The fingertip knob at the end of a micrometer encloses its ratchet and turns a toothed wheel, with up to 0.1 N m backward. From the thimble's rear face, which is 18.6 mm across, it has to clear a 9 mm hub to 1.7 mm, a 6 mm spring and a 7.8 mm sliding wheel to 8.7 mm; the wheel that it drives lies from there to 11.2 mm, is 7.8 mm across and has six notches 1.8 mm wide, cut in to 3.3 mm radius, their corners rounded to 0.2 mm. A 3.42 mm shaft ends at 12.3 mm, where a 5 mm washer and a 4 mm screw head, together 1.9 mm high, hold the knob against 4 N of spring thrust, and a soft cap made to plug a 6.5 mm bore closes the end; 20,000 a year, handled with oily fingers.

Oily fingers need grip, so 24 ribs run along a body that narrows from 11.8 to 10.1 mm. The narrowing also serves as draft. The knob is moulded in ABS with cores from both ends.

It starts 0.3 mm behind the thimble's face. The front bore goes from 9.2 to 8.1 mm and clears hub, spring and sliding wheel, with walls of about 1.3 mm. Beyond it, a pocket with six splines takes the driven wheel. The splines are 1.7 mm wide and engage over 1.9 mm. At 0.1 N m they carry 28 N. The corners of knob and wheel are rounded to 0.2 mm, which leaves the flanks almost no flat to meet on. So the ABS beds in, by some 0.003 mm, until a band about 0.06 mm high bears on each spline: 0.7 mm² in all, at the yield stress of about 40 MPa. So shallow a dent does not harm the drive, and the splines' roots, with 19 mm² in shear, see only 1.4 MPa, which is light for ABS.

A web 1.1 mm thick with a 3.7 mm hole passes the spring's thrust to the washer. Behind it, a 6.5 mm recess 2.1 mm deep hides the screw head.

The moulding gate sits in a pocket 0.6 mm deep in the rear face, where the cap covers its scar and nothing rubs on it.

CAD program (FreeCAD, mm):

```python
"""Knob. Splines key the wheel. The spring presses the wheel against its web, and the web against the end washer.

z = 0 is the knob's front end, 0.3 behind the thimble's rear face, and z runs to the rear.
Stations such as KNOB_X count from the anvil's face; the thimble's rear face lies at 170.8.
"""

import math

import FreeCAD as App
import Part
from FreeCAD import Vector

SLIP = 0.1
CORE_HUB = 9
GATE_R = 3.9
GATE_POCKET = (1.4, 0.6)
RIBS = 24
KNOB_X = 171.1
KNOB_END = 185.2
KNOB_DS = (11.8, 10.1)
KNOB_RIB = ((6.3, -0.5), (5.45, 12.2), 0.65)
SEAT_X = 172.5
JOURNAL_D = 3.5
TEETH_X = 179.5
WEB_X = 182
SHAFT_END = 183.1
WHEEL_D, SPLINES, SPLINE_W, SPLINE_ROOT = 7.8, 6, 1.8, 3.3
CAP_BORE = 6.5
TOOTH_H = 0.6
CLEAR = 0.2

AXIS = Vector(0, 0, 1)


def rib(start, end, width):
    """A round rib between two points (radius, z) of its crest."""
    run = Vector(end[0] - start[0], 0, end[1] - start[1])
    radius = 0.4 * width
    lean = math.atan2(0.15 * width, run.Length)
    centre = Vector(radius * math.tan(math.pi / 4 - lean / 2) - width / 2, 0, run.Length - radius)
    side, middle, top = [
        centre + Vector(-radius * math.cos(a), 0, radius * math.sin(a))
        for a in (lean, lean / 2 + math.pi / 4, math.pi / 2)
    ]
    outline = Part.makePolygon([top, Vector(0, 0, run.Length), Vector(), Vector(-0.65 * width, 0, 0), side])
    profile = Part.Face(Part.Wire(outline.Edges + [Part.Arc(side, middle, top).toShape()]))
    solid = profile.revolve(Vector(), AXIS, 360)
    solid.Placement = App.Placement(Vector(start[0] - 0.6 * width, 0, start[1]), App.Rotation(AXIS, run))
    return solid


def splined(z, height, grow=0):
    body = Part.makeCylinder(WHEEL_D / 2 + grow, height, Vector(0, 0, z))
    width = SPLINE_W - 2 * grow
    slot = Part.makeBox(WHEEL_D, width, height, Vector(SPLINE_ROOT + grow, -width / 2, z))
    body = body.cut([slot.rotated(Vector(), AXIS, i * 360 / SPLINES) for i in range(SPLINES)])
    return body.makeFillet(0.2, [e for e in body.Edges if e.BoundBox.ZLength > height / 2])


(front, rear), seat_x = KNOB_DS, TEETH_X + TOOTH_H
profile = [(CORE_HUB + 0.2, KNOB_X), (front, KNOB_X), (rear, KNOB_END), (CAP_BORE, KNOB_END), (CAP_BORE, SHAFT_END),
           (JOURNAL_D + CLEAR, SHAFT_END), (JOURNAL_D + CLEAR, seat_x), (WHEEL_D + 0.3, seat_x), (CORE_HUB + 0.2, SEAT_X + 0.5)]
points = [Vector(d / 2, 0, x - KNOB_X) for d, x in profile]
knob = Part.Face(Part.makePolygon(points + points[:1])).revolve(Vector(), AXIS, 360)
rim = [e for e in knob.Edges if isinstance(e.Curve, Part.Circle) and abs(e.Curve.Radius - rear / 2) < 1e-6]
knob = knob.makeFillet(0.3, rim)
knob = knob.cut(splined(seat_x - KNOB_X, WEB_X - seat_x, SLIP / 2))

# the gate's scar lies sunk under the cap
gate_r, gate_z = GATE_POCKET[0] / 2, KNOB_END - KNOB_X
sides = Part.makePolygon([
    Vector(GATE_R, gate_r, gate_z),
    Vector(0, gate_r, gate_z),
    Vector(0, -gate_r, gate_z),
    Vector(GATE_R, -gate_r, gate_z),
])
tip = Part.Arc(
    Vector(GATE_R, -gate_r, gate_z), Vector(GATE_R + gate_r, 0, gate_z), Vector(GATE_R, gate_r, gate_z)
).toShape()
gate = Part.Face(Part.Wire(sides.Edges + [tip])).extrude(Vector(0, 0, -GATE_POCKET[1]))
knob = knob.cut(gate)

crest = rib(*KNOB_RIB)
ribs = [crest.rotated(Vector(), AXIS, i * 360 / RIBS) for i in range(RIBS)]
below = Part.makeCylinder(front, 2, Vector(0, 0, -2))
knob = knob.multiFuse(ribs).cut(below).removeSplitter()

result = knob
Part.show(result)
```
